A robot's wrist swings ±125° between two cheeks. A gear holds its left side; this journal carries the right and lets the wires through. Zero is the wrist's right face, outward positive. The face has a 50 mm pocket and M3 threads on a 57 mm circle at -30°, 30°, 150° and 210°. The cheek begins 1.5 mm out, with a 68 mm bore for a ball bearing of 40 x 68 x 9 mm, which lies from 3 to 12 mm. Two leads pass along the axis, with plugs up to 8.4 x 7.4 mm. In a crash the bearing carries about 2.5 kN. It is pressed on, must not work its way off, and has to be pulled again in service without damage. Order quantity is 500 a year.

This is a round piece with a bearing's fit, so it is turned from 6061-T6 bar. A 3 mm spigot centres it in the wrist's pocket. The flange is 66 mm across, just small enough to dip into the cheek's 68 mm bore, and 2.5 mm thick. Countersunk screws keep its face clear of the bearing.

A land 46 mm across and 0.5 mm high touches only the bearing's inner ring. The seat is 40.015 mm for a light press fit, and a groove at 12 mm takes a circlip with 3 mm of metal beyond it.

The 32 mm bore leaves the wires room to bend. The wall under the bearing is still 4 mm. Even where the extractor's slot cuts it, 2.5 kN at 7.5 mm gives 18750/2700 = 7 MPa.

A slot 8 mm wide and 47 mm long runs across the bore behind the bearing. Through it, an extractor's claws get behind the inner ring.

CAD program (build123d, mm):

```python
"""Wrist stub."""

import math
from typing import NamedTuple
from build123d import *

LEAD_IN = 0.4
SLIP = 0.02
TIGHT = 0.015
STUB_SEAT = -33
WRIST_HALF = 21
STUB_BOLTS = 57
STUB_BEARING = (40, 68, 9)
PULLER_CLAW = 8
CIRCLIP = (37.5, 1.75, 4.4, 2.5)
PITCH = {2: 0.4, 3: 0.5, 4: 0.7, 5: 0.8, 6: 1, 8: 1.25, 10: 1, 12: 1}  # M10 and M12 are fine threads
CLEAR = {2: 2.4, 3: 3.4, 4: 4.5, 5: 5.5, 6: 6.6, 8: 9}
UP = (0, 0, 1)
DOWN = (0, 0, -1)


class Hole(NamedTuple):
    """A hole from its mouth inward. A tapped one has the thread's major diameter and depth."""

    at: tuple
    way: tuple
    d: float
    depth: float
    kind: str = "drill"
    blind: bool = False
    sink: tuple = None  # counterbore: diameter, depth
    cone: float = 0  # countersink: diameter
    passage: float = 0  # the depth to which a port's core goes on

    @property
    def core(self):
        return round((self.d - PITCH[self.d]) * 20) / 20

    @property
    def core_depth(self):
        return self.passage or self.depth + 2 * PITCH[self.d]

    def point(self, depth):
        return Vector(self.at) + Vector(self.way) * depth


def cleared(m, depth, spots, way, sink=None, cone=0):
    return [Hole(at, way, CLEAR[m], depth, sink=sink, cone=cone) for at in spots]


def rod(d, start, end, d_end=None):
    """A cylinder, or a cone, between two points."""
    start, way = Vector(start), Vector(end) - Vector(start)
    plane = Plane(start, z_dir=way)
    return Solid.make_cone(d / 2, d_end / 2, way.length, plane) if d_end else Solid.make_cylinder(d / 2, way.length, plane)


def cut(*shapes):
    add(list(shapes), mode=Mode.SUBTRACT)


def drill(holes):
    cut(*[rod(h.d, h.at, h.point(h.depth)) for h in holes])
    more = [rod(h.core, h.at, h.point(h.core_depth)) for h in holes if h.kind == "tap" and h.blind]
    more += [rod(h.d - 0.2, h.at, h.point(h.depth + 1)) for h in holes if h.kind == "ream" and h.blind]
    more += [rod(h.sink[0], h.point(-0.01), h.point(h.sink[1])) for h in holes if h.sink]
    more += [rod(h.cone, h.at, h.point((h.cone - h.d) / 2), h.d) for h in holes if h.cone]
    more += [rod(h.core, h.point(h.passage), h.point(h.passage + 0.27 * h.core), h.core / 10) for h in holes if h.passage]
    if more:
        cut(*more)


def circle(d, count, start=0, centre=(0, 0)):
    """Spots on a bolt circle: a count of evenly spaced ones, or a list of angles."""
    angles = [start + 360 * k / count for k in range(count)] if isinstance(count, int) else count
    return [(centre[0] + d / 2 * math.cos(math.radians(a)), centre[1] + d / 2 * math.sin(math.radians(a))) for a in angles]


def at_z(z, spots):
    return [(x, y, z) for x, y in spots]


def level(z):
    return Plane.XY.offset(z)


def slot(wide, travel, centre, angle=0):
    with BuildSketch() as sketch:
        with Locations(centre):
            SlotCenterToCenter(travel, wide, rotation=angle)
    return sketch.sketch.face()


def prism(face, way, long, taper=0):
    face = face if face.normal_at().dot(Vector(way)) > 0 else -face
    return Solid.extrude_taper(face, Vector(way) * long, taper) if taper else Solid.extrude(face, Vector(way) * long)


def along_z(face, z0, z1, taper=0):
    return prism(level(z0) * face, UP if z1 > z0 else DOWN, abs(z1 - z0), taper)


def half_section(points, edge=LEAD_IN):
    """A turned piece's half section through (diameter, z), its outside corners chamfered."""
    pts = [Vector(d / 2, z) for d, z in points]
    turning = sum(a.cross(b).Z for a, b in zip(pts, pts[1:] + pts[:1]))
    out = []
    for a, b, c in zip(pts[-1:] + pts[:-1], pts, pts[1:] + pts[:1]):
        u, v = b - a, c - b
        sharp = edge and b.X > 0 and u.cross(v).Z * turning > 0 and abs(u.dot(v)) < 1e-6 and min(u.length, v.length) > 2.4 * edge
        out += [b - u.normalized() * edge, b + v.normalized() * edge] if sharp else [b]
    return Face(Wire.make_polygon([(p.X, 0, p.Y) for p in out]))


STUB_SCREWS = circle(STUB_BOLTS, [-30, 30, 150, 210])
WRIST_POCKET = 50


def steps(*runs):
    """The corners of a stepped outline from (diameter, from, to)."""
    return [(d, z) for d, *ends in runs for z in ends]


STUB_FLANGE, STUB_GROOVE, STUB_RIM = 2.5, -STUB_SEAT - WRIST_HALF, 3
STUB_SHOULDER = STUB_GROOVE - STUB_BEARING[2]
EXTRACTOR_FLOOR = STUB_SHOULDER + 0.5
STUB_HOLES = cleared(3, STUB_FLANGE, at_z(STUB_FLANGE, STUB_SCREWS), DOWN, cone=6.8)


def extractor_slot():
    """Through it an extractor in the bore gets behind the bearing's inner ring."""
    return slot(PULLER_CLAW, STUB_BEARING[0] - 1, (0, 0), 90)


seat, shoulder, lip = STUB_BEARING[0] + TIGHT, STUB_SHOULDER, STUB_GROOVE + CIRCLIP[1] + 0.1
with BuildPart() as part:
    revolve(half_section(steps((WRIST_POCKET - SLIP, -3, 0), (66, 0, STUB_FLANGE), (46, STUB_FLANGE, shoulder), (seat, shoulder, lip + STUB_RIM), (32, lip + STUB_RIM, -3))), Axis.Z)
    revolve(half_section(steps((CIRCLIP[0], STUB_GROOVE, lip), (46, lip, STUB_GROOVE)), 0), Axis.Z, mode=Mode.SUBTRACT)
    cut(along_z(extractor_slot(), -3, EXTRACTOR_FLOOR))
    drill(STUB_HOLES)

result = part.part
```
